Inside a toy robot's shin, this piece joins two side strips, the ankle and a front cover, and it also stops the knee from bending forward. Measured up from the ankle axis, the side pieces' inner faces are 10.8 mm apart and take M4 screws or pins at 0, 10, 20 and 30 mm, and the cover lies 6.2 mm ahead of that line on pins at 10 and 30 mm. The knee axis is at 40 mm, and the thigh's inner cheeks swing about it with a 5 mm radius, between the side pieces and 10.8 mm over their outer faces; when the leg is straight, the lower edge of the thigh's front wall stands at 45.25 mm, between 5.4 and 6.2 mm ahead, and pushes down with up to 52 N. Its inner corner is rounded, so that edge is straight only from 2.1 mm inward to 4.9 mm outward of the shin's middle. Yearly need: 40,000.

Three faces need holes, the two sides and the front, and the back must stay open for fingers and nuts. That makes a channel, 10.8 mm over its flanges. It is folded from 0.76 mm DC01 steel in a progressive die, tumbled and painted.

The flanges and web end 4.75 mm beyond the last hole. The thigh's cheeks swing down to 35 mm, so 0.25 mm stays free at every knee angle.

The stop is a tab that carries the web straight on, 10.5 mm further, to 45.25 mm. It lies in the same plane as the thigh's front wall, so the two meet edge to edge, and it passes 0.4 mm in front of the swinging cheeks. It is 6.8 mm wide, but the wall's rounded corner leaves 2.1 + 3.4 = 5.5 mm in contact, so its edge sees 52 / (5.5 × 0.76) = 12 MPa, far below the yield strength of DC01. Its root corners have a 0.5 mm radius.

The part in CadQuery (millimetres):

```python
"""Shin channel, lying on its front: x runs up the shin from 15 mm above the ankle axis, and z runs back from the web's front face."""

import cadquery as cq

PITCH = 10
SHEET = 0.76  # 22 gauge strip
BEND_R = 0.5
HOLE = 4.3  # clearance for M4 (ISO 273, fine series)
REACH = 5.4  # from a hole to the inside of the next wall
FLANGE_EDGE = 4.6  # from the flanges' holes to their free edges
GIRDER_END = 4.75  # from the last hole to the end of the web and flanges
CORNER_R = 2.5
FORK_W = 2 * REACH  # over the flanges, as over the thigh's cheeks: both fit between the side pieces
CHANNEL_HOLES = 4  # the channel inside the shin
STOP_W, STOP_L, STOP_R = 6.8, 2 * (PITCH - GIRDER_END), 0.5  # its tab, which butts on the thigh when the knee is straight

length = (CHANNEL_HOLES - 1) * PITCH + 2 * GIRDER_END
height = SHEET + REACH + FLANGE_EDGE

# Web and flanges, with the bends between them
inside = (
    cq.Workplane("XY", origin=(0, 0, SHEET))
    .box(length + 2, FORK_W - 2 * SHEET, height, centered=(True, True, False))
    .edges("|X and <Z")
    .fillet(BEND_R)
)
channel = (
    cq.Workplane("XY")
    .box(length, FORK_W, height, centered=(True, True, False))
    .edges("|X and <Z")
    .fillet(BEND_R + SHEET)
    .cut(inside)
    .edges("|Y and >Z")
    .fillet(CORNER_R)
)

# Stop tab, with its inner corners rounded
tab = cq.Workplane("XY", origin=(length / 2, 0, 0)).box(
    STOP_L, STOP_W, SHEET, centered=(False, True, False)
)
channel = (
    channel.union(tab)
    .edges("|Z")
    .edges(
        cq.selectors.BoxSelector(
            (length / 2 - 0.1, -STOP_W / 2 - 0.1, 0),
            (length / 2 + 0.1, STOP_W / 2 + 0.1, SHEET),
        )
    )
    .fillet(STOP_R)
)

# Holes in the web and through both flanges
web_holes = (
    cq.Workplane("XY")
    .rarray(PITCH, 1, CHANNEL_HOLES, 1)
    .circle(HOLE / 2)
    .extrude(SHEET)
)
flange_holes = (
    cq.Workplane("XZ", origin=(0, 0, SHEET + REACH))
    .rarray(PITCH, 1, CHANNEL_HOLES, 1)
    .circle(HOLE / 2)
    .extrude(FORK_W, both=True)
)

result = channel.cut(web_holes).cut(flange_holes)
```
